- Part of the head of a glass-lifting arm. It joins two flat lugs, which clamp a reducer, to the disc that carries the pane.
- Datum: the reducer's axis, upright with the head level. The disc's rear face is 210 mm ahead.
- The lugs are 15 mm thick and lie 25 mm apart, the thickness of the reducer's flange. That flange has a radius of 110.5 mm.
- The upper lug must come off to change the reducer. On each side it has two clearance holes for M12 x 35 screws, 135 and 180 mm ahead and 60 mm from the centre line.
- Vacuum tubes pass down through a 40 mm hole on the centre line, 165 mm ahead.
- With a 600 kg pane the pair shares about 2 kN m of bending with the lower lug.
- 400 a year.

The rib must fill the gap between the lugs, so that the screws clamp metal to metal. Rolled 25 mm plate is too uneven for that: it can be over half a millimetre thin, and the screws then bend the upper lug, or about 1 mm thick, and the rib then holds the lug off the reducer's flange. The rib is therefore sawn from bright-drawn S355 flat bar of 50 x 25 mm, whose thickness is held to h11: at most 0.13 mm under 25, and never over.

It is 100 x 50 mm and is welded to the lower lug and the disc. It starts 110 mm ahead of the axis; its nearest corner is then 115 mm from the axis and clears the reducer's flange by about 5 mm. Its fillets run only along its two long sides and up the disc beside them: one across its rear end would use up that gap, and one on its top would foul the upper lug. Between the two ribs 70 mm stays open for the tubes.

Across the screw holes, the pair and the lower lug form a section of about 645,000 mm⁴ whose top edge is 25 mm from its neutral line: 2,000,000 x 25 / 645,000 = 78 MPa.

Two M12 threads go right through. The screws engage 20 mm, so the upper lug can be taken off without cutting a weld.

CAD program (build123d, mm):

```python
"""Swing rib. x runs ahead from the reducer's axis; y = 0 is the rib's own centre line, 60 mm to the side of that axis; z = 0 lies on the lower lug."""

from build123d import *

SWING_X = 220
CASE_T = 25
SWING_RIB = (100, 50)
SWING_RIB_SCREWS = (135, 180)
DISC_X = 430


def corners(*points):
    """An outline through corners (x, y) or (x, y, radius)."""
    with BuildSketch() as s:
        Polygon(*[p[:2] for p in points], align=None)
        for x, y, *r in points:
            if r:
                fillet(s.vertices().sort_by_distance((x, y, 0))[0], r[0])
    return s.sketch


def oblong(w, h, r=0, centre=(0, 0)):
    return corners(*[(centre[0] + i * w / 2, centre[1] + j * h / 2, *[r] * bool(r)) for i, j in ((-1, -1), (1, -1), (1, 1), (-1, 1))])


LUG_ROOT = DISC_X - SWING_X
outline = oblong(*SWING_RIB, centre=(LUG_ROOT - SWING_RIB[0] / 2, 0))
t = CASE_T
holes = [(x, 0, 12) for x in SWING_RIB_SCREWS]
cuts = ()

with BuildPart() as p:
    with BuildSketch():
        add(outline)
        for x, y, d in holes:
            with Locations((x, y)):
                Circle(d / 2, mode=Mode.SUBTRACT)
        for cut in cuts:
            add(cut, mode=Mode.SUBTRACT)
    extrude(amount=t)

result = p.part
```
